This piece carries the motor, gear pins and circuit board of a thumb-sized geared drive. Datum: middle of its lower rim, z up.

- Motor, from below: 10 mm can, 8 over flats facing ±x, axis x -6.2, front face z 9.6, with a 4.0 mm boss 0.8 high.
- Two fixed 1.2 mm steel pins, feet at z 7.1, x -0.6 and 5.4.
- Nylon gears turn on them: undersides z 10.9 (9.44 across) and z 12.2.
- Board, from below: 9.5 wide, 0.8 thick, rising 22° toward +x from x -1.7, z -2.5. Edge notches at x 5.4, 1.4 wide, reach in to y ±3.95.
- Covers meet it at z 0 and 10.7: 22.9 x 12 outside, 20.7 x 9.8 inside. The lower has 2.8 mm posts round the screws.
- 1 mm screws pass at x ±10, y ±4.6.
- Pins: 38 N sideways; 40 N down at x 5.4.
- 120 °C at the motor; see-through blue; 500,000 a year.

At 120 °C, and see-through, the choice is polycarbonate, injection moulded with 0.6° of draft.

A 1.1 mm deck separates gears from motor. The motor's boss is tight in a 3.98 mm hole, which centres it, and four crush ribs grip its flats by 0.08 mm in all. The screws beside the can lie in channels open to its pocket, as no sound wall fits between.

Each pin stands in a hub 3.6 mm deep, ribbed to its neighbour and the walls against the side load. Three flats in the 1.21 mm seat crush and grip without splitting the hub, and a 1.1 mm floor takes the push. Raised pads carry the gears. The higher one is cut back, so that the lower gear can swell by 2 %.

Four ribs end on the board's slope, and two continue as keys into its notches. Four lugs grip the upper cover, and two 1.2 mm pegs beside the posts locate the lower one.

The part in build123d (millimetres):

```python
"""Middle case. The solid's origin is the middle of its lower rim. The seams, DECK, PIN_Z, BOARD_Z and the gears' Z are
heights above the base of the whole drive, which lies 5.3 lower."""

import math
from collections import namedtuple
from build123d import *

LENGTH, WIDTH = 22.9, 12.0
LOWER_SEAM = 5.3
UPPER_SEAM = 16.0
MIDDLE_H = UPPER_SEAM - LOWER_SEAM
WALL = 1.1
CORNER_R = 0.7
DRAFT = 0.6
DECK = UPPER_SEAM - WALL  # underside of the gear deck
INSIDE_R, FLOOR_R = 0.4, 0.25  # inside corners
LEAD_IN = 0.15  # chamfer of small bores, pegs and lugs
SCREW_X, SCREW_Y, POST_D = 10.0, 4.6, 2.8
SCREW_HOLE = 1.1
LUG_D, LUG_H, LUG_GRIP = 3.2, 1.2, 0.04  # the top cover is a push fit on four lugs of the middle case
PEG_D, PEG_H, PEG_PLAY = 1.2, 2.0, 0.02  # two pegs, with the motor's end, locate the bottom cover
PEG_X = LENGTH / 2 - WALL - PEG_D / 2 - PEG_PLAY  # each lies in the corner between the cover's end wall and a post
PEG_Y = SCREW_Y - math.sqrt(((POST_D + PEG_D) / 2 + PEG_PLAY) ** 2 - (SCREW_X - PEG_X) ** 2)
Mesh = namedtuple("Mesh", "module pinion wheel pressure_angle pinion_tip wheel_tip thickness backlash root_gap")
MESH_1 = Mesh(0.2, 10, 46, 20, 1.3, 0.6, 1.7, 0.08, 0.1)
MESH_4 = Mesh(0.4, 7, 23, 25, 1.15, 0.6, 1.73, 0.04, 0.06)
OUTPUT_X = 5.4
PIN_X = OUTPUT_X - MESH_4.module * (MESH_4.pinion + MESH_4.wheel) / 2
MOTOR_X = PIN_X - MESH_1.module * (MESH_1.pinion + MESH_1.wheel) / 2
GEAR_1_Z = 16.2
GEAR_2_Z = 17.5
END_PLAY, FIT, GAP = 0.05, 0.05, 0.1  # at a thrust face, beside a guided piece, and where pieces pass
SWELL = 0.02  # share of their radius that the case leaves the nylon wheels to swell
PIN_Z = 12.4
PIN_SEAT, PIN_FLATS = 1.21, 1.14  # the seats in the deck have three flats, which crush and grip without splitting the hub
PIN_HUB_D, THRUST_D, SHAFT_BOSS_D = 3.0, 2.4, 3.6
HUB_DEPTH = DECK - PIN_Z + WALL
PARTITION_H, RIB_T = 5.0, 1.1
MOTOR_D = 10.0
MOTOR_FLATS = 8.0
MOTOR_PLAY = 0.04
MOTOR_SEAT = 3.98
CRUSH_D, CRUSH_L, CRUSH_PITCH, CRUSH_GRIP = 0.8, 4.0, 4.0, 0.08  # ribs that grip the can's flats
BOARD_T = 0.8
BOARD_X, BOARD_Z, BOARD_LEAN = -1.7, 2.8, 22  # low edge of the face that looks to the base
LOW_RIB_X, LOW_RIB_Y, HIGH_RIB_Y = 0.9, 3.7, 3.2  # it lies on four ribs of the middle case
KEY_Y = 4.05
KEY_T = 0.9
UP = (Align.CENTER, Align.CENTER, Align.MIN)
DOWN = (Align.CENTER, Align.CENTER, Align.MAX)
SLOPE = math.tan(math.radians(DRAFT))
FLARE = MIDDLE_H / 2 * SLOPE  # the middle case has the body's size at half its height, which leaves a full wall beside the motor
CORNERS = [(sx * SCREW_X, sy * SCREW_Y) for sx in (1, -1) for sy in (1, -1)]
LEAD_END_CORNERS, MOTOR_END_CORNERS = CORNERS[:2], CORNERS[2:]
BOARD_PLACE = Pos(BOARD_X, 0, BOARD_Z) * Rot(0, -BOARD_LEAN, 0)


def level(z, down=False):
    return Plane(origin=(0, 0, z), x_dir=(1, 0, 0), z_dir=(0, 0, -1 if down else 1))


def lead_in(d, down=False):
    """Chamfers the mouth of a bore that runs up (or down) from the present locations."""
    Cone(d / 2 + LEAD_IN, d / 2, LEAD_IN, rotation=(180 * down, 0, 0), align=UP, mode=Mode.SUBTRACT)


def room(seam, depth):
    """The inside of a case piece from its seam, between the four corner posts."""
    with BuildPart() as hollow:
        with BuildSketch(seam) as outline:
            Rectangle(LENGTH - 2 * WALL, WIDTH - 2 * WALL)
            with Locations(*CORNERS):
                Circle(POST_D / 2, mode=Mode.SUBTRACT)
            fillet(outline.vertices(), INSIDE_R)
        extrude(amount=depth, taper=DRAFT)
        fillet(hollow.faces().sort_by(Axis(seam.origin, seam.z_dir))[-1].edges(), FLOOR_R)
    return hollow.part


def inside_corners(seam, d, height, oversize=0.0, lead=0.0):
    """What lies inside the walls round the screws, past a seam: the middle case's lugs, or the room for them in the top cover."""
    with BuildPart() as block:
        with BuildSketch(seam):
            Rectangle(LENGTH - 2 * WALL + oversize, WIDTH - 2 * WALL + oversize)
        extrude(amount=height, taper=DRAFT)
        if lead:
            chamfer(block.faces().sort_by(Axis(seam.origin, seam.z_dir))[-1].edges(), lead)
        with BuildSketch(seam):
            with Locations(*CORNERS):
                Circle(d / 2)
        extrude(amount=height, taper=DRAFT, mode=Mode.INTERSECT)
    return block.part


def screw_channels(seam, depth):
    """Beside the motor the screws lie in channels that are open to its pocket, so that no thin web is left"""
    with BuildPart() as channels:
        for x, y in MOTOR_END_CORNERS:
            with BuildSketch(seam):
                SlotCenterPoint(((x + MOTOR_X) / 2, y / 2), (x, y), SCREW_HOLE + GAP / 2 + 2 * depth * SLOPE)
            extrude(amount=depth, taper=DRAFT)
    return channels.part


def motor_outline(play=0.0, flat_play=0.0):
    with BuildSketch() as outline:
        Circle(MOTOR_D / 2 + play)
        Rectangle(MOTOR_FLATS + 2 * flat_play, 2 * MOTOR_D, mode=Mode.INTERSECT)
    return outline.sketch


def wheel_radius(mesh):
    return mesh.module * (mesh.wheel / 2 + mesh.wheel_tip)


def board_height(x):
    """Height of the board's lower face above the base."""
    return BOARD_Z + (x - BOARD_X) * math.tan(math.radians(BOARD_LEAN))


def board_seat(under_deck):
    """Four wall ribs of the middle case that end on the board's slope; the high pair goes on as keys"""
    in_wall = WIDTH / 2 - WALL / 2
    with BuildPart() as keys:
        with BuildSketch():
            with Locations((OUTPUT_X, (in_wall + KEY_Y) / 2), (OUTPUT_X, -(in_wall + KEY_Y) / 2)):
                SlotOverall(in_wall - KEY_Y, KEY_T, rotation=90)
        extrude(amount=board_height(OUTPUT_X) + 2 * BOARD_T - LOWER_SEAM)
        chamfer(keys.edges().group_by(Axis.Z)[0], LEAD_IN)
    with BuildPart() as seat:
        with BuildSketch(under_deck):
            for x, y in ((LOW_RIB_X, LOW_RIB_Y), (OUTPUT_X, HIGH_RIB_Y)):
                with Locations((x, (in_wall + y) / 2), (x, -(in_wall + y) / 2)):
                    Rectangle(RIB_T + GAP, in_wall - y)
        extrude(amount=DECK - BOARD_Z, taper=DRAFT)
        split(bisect_by=Plane(Pos(0, 0, -LOWER_SEAM) * BOARD_PLACE).offset(BOARD_T))
        with Locations((0, WIDTH / 2, 0), (0, -WIDTH / 2, 0)):
            Box(LENGTH, 2 * (WALL + GAP), LOWER_SEAM, align=DOWN, mode=Mode.SUBTRACT)
        add(keys.part)
    return seat.part


deck = DECK - LOWER_SEAM
under_deck, lean = level(deck, down=True), deck * SLOPE
with BuildPart() as case:
    with BuildSketch():
        RectangleRounded(LENGTH + 2 * FLARE, WIDTH + 2 * FLARE, CORNER_R)
    extrude(amount=MIDDLE_H, taper=DRAFT)
    add(room(Plane.XY, deck), mode=Mode.SUBTRACT)
    add(inside_corners(level(MIDDLE_H), LUG_D, LUG_H, LUG_GRIP, LEAD_IN))
    # The pegs stand on shoulders of the two posts at the +x end
    margin = PEG_D / 2 + FIT + lean
    with BuildSketch(under_deck):
        with Locations((PEG_X - margin, PEG_Y - margin)):
            RectangleRounded(2 * margin + WALL / 2, SCREW_Y - PEG_Y + margin, INSIDE_R, align=(Align.MIN, Align.MIN))
        mirror(about=Plane.XZ)
    extrude(amount=deck, taper=DRAFT)
    with Locations((PEG_X, PEG_Y), (PEG_X, -PEG_Y)):
        Cylinder(PEG_D / 2, PEG_H, align=DOWN)
    chamfer(case.edges().group_by(Axis.Z)[0], LEAD_IN)
    # The long screw holes widen from the middle to both ends
    half = MIDDLE_H / 2 + LUG_H
    with Locations(*[Pos(x, y, MIDDLE_H / 2) * Rot(flip, 0, 0) for x, y in LEAD_END_CORNERS for flip in (0, 180)]):
        Cone(SCREW_HOLE / 2, SCREW_HOLE / 2 + half * SLOPE, half, align=UP, mode=Mode.SUBTRACT)
    with Locations(*[(x, y, deck) for x, y in MOTOR_END_CORNERS]):
        Cylinder(SCREW_HOLE / 2, WALL + LUG_H, align=UP, mode=Mode.SUBTRACT)
    # Motor pocket: hollows in the side walls, a partition against one flat, and a seat for the boss
    with BuildSketch():
        with Locations((MOTOR_X, 0)):
            add(motor_outline(MOTOR_PLAY + lean, GAP + lean))
    extrude(amount=deck, taper=DRAFT, mode=Mode.SUBTRACT)
    add(screw_channels(Plane.XY, deck), mode=Mode.SUBTRACT)
    with BuildSketch(under_deck):
        with Locations((MOTOR_X + MOTOR_FLATS / 2 + MOTOR_PLAY + WALL / 2, 0)):
            Rectangle(WALL, WIDTH - WALL)
    extrude(amount=PARTITION_H, taper=DRAFT)
    with Locations((MOTOR_X, 0, deck)):
        Cylinder(MOTOR_SEAT / 2, WALL, align=UP, mode=Mode.SUBTRACT)
        lead_in(MOTOR_SEAT)
    # Crush ribs on both flats, each with a ramp
    with Locations((MOTOR_X, 0, deck - CRUSH_L)):
        with GridLocations(MOTOR_FLATS - CRUSH_GRIP + CRUSH_D, CRUSH_PITCH, 2, 2):
            Cylinder(CRUSH_D / 2, CRUSH_L, align=UP)
            Cone(CRUSH_D / 8, CRUSH_D / 2, CRUSH_D, align=DOWN)
    # Hubs of the centre pin and the output shaft, tied to each other and to the walls
    with BuildSketch(under_deck):
        with Locations((PIN_X, 0)):
            SlotOverall(PIN_HUB_D + WALL, PIN_HUB_D, rotation=90)
        with Locations((OUTPUT_X, 0)):
            Circle(PIN_HUB_D / 2)
    extrude(amount=HUB_DEPTH, taper=DRAFT)
    for x, length, width in ((OUTPUT_X, RIB_T, WIDTH - WALL), ((PIN_X + OUTPUT_X) / 2, OUTPUT_X - PIN_X, RIB_T)):
        with BuildSketch(under_deck):
            with Locations((x, 0)):
                Rectangle(length, width)
        extrude(amount=HUB_DEPTH, taper=DRAFT)
    add(board_seat(under_deck))
    # Thrust pads of gears 1 and 2; the high one is cut back round gear 1
    with BuildSketch(level(MIDDLE_H)):
        with Locations((OUTPUT_X, 0)):
            Circle(SHAFT_BOSS_D / 2)
        with Locations((PIN_X, 0)):
            Circle(wheel_radius(MESH_1) * (1 + SWELL) + FIT, mode=Mode.SUBTRACT)
    extrude(amount=GEAR_2_Z - END_PLAY - UPPER_SEAM, taper=DRAFT)
    with Locations((PIN_X, 0, MIDDLE_H)):
        Cylinder(THRUST_D / 2, GEAR_1_Z - END_PLAY - UPPER_SEAM, align=UP)
    for x, top in ((PIN_X, GEAR_1_Z - END_PLAY), (OUTPUT_X, GEAR_2_Z - END_PLAY)):
        with BuildSketch(level(PIN_Z - LOWER_SEAM)):
            with Locations((x, 0)):
                Circle(PIN_SEAT / 2)
                RegularPolygon(PIN_FLATS / 2, 3, major_radius=False, mode=Mode.INTERSECT)
        extrude(amount=top - PIN_Z, mode=Mode.SUBTRACT)
        with Locations((x, 0, top - LOWER_SEAM)):
            lead_in(PIN_FLATS, down=True)

result = case.part
```
